On a hose reel, the hub fixes a flat crank arm to the end of a shaft. The arm is steel, 30 mm wide and 6 mm thick, and lies square across the hub's front face, which is the datum. The shaft is 21.8 mm across and ends 2 mm behind that face. A shoulder screw crosses hub and shaft 12.5 mm behind it; its shoulder is 6 mm thick and 30 mm long, with a 1.6 mm washer under the head. The bearing begins 34 mm behind the face and mustn't be touched. The screw passes 29.3 Nm from hub to shaft. The reel lives outdoors; 30,000 hubs a year.

The screw's 30 mm shoulder, less its washer, leaves 28.4 mm for the hub. Steel tube of 28 x 3.5 mm fits that with 0.4 to spare, so the nut locks on the shoulder and doesn't squeeze the hub. S235 welds readily to the arm.

The bore is drilled out from 21 to 22 mm to slip over the shaft, which leaves a 3 mm wall. At 29.3 Nm the screw presses on each wall with about 1,170 N, or 65 MPa over 6 x 3 mm.

The hub is 25 mm long, with its 6.05 mm reamed cross hole in the middle. That leaves 9.5 mm of metal on either side of the hole and 9 mm of air before the bearing. Both holes are plugged during powder coating to keep their size.

The part in CadQuery (millimetres):

```python
"""Crank hub."""

import cadquery as cq

PIPE_D = 28
BORE_D = 22
CRANK_HUB_L = 25
FITTED_HOLE = 6.05

hole = (
    cq.Workplane("YZ", origin=(0, 0, CRANK_HUB_L / 2))
    .circle(FITTED_HOLE / 2)
    .extrude(PIPE_D, both=True)
)

result = (
    cq.Workplane("XY")
    .circle(PIPE_D / 2)
    .circle(BORE_D / 2)
    .extrude(CRANK_HUB_L)
    .cut(hole)
)
```
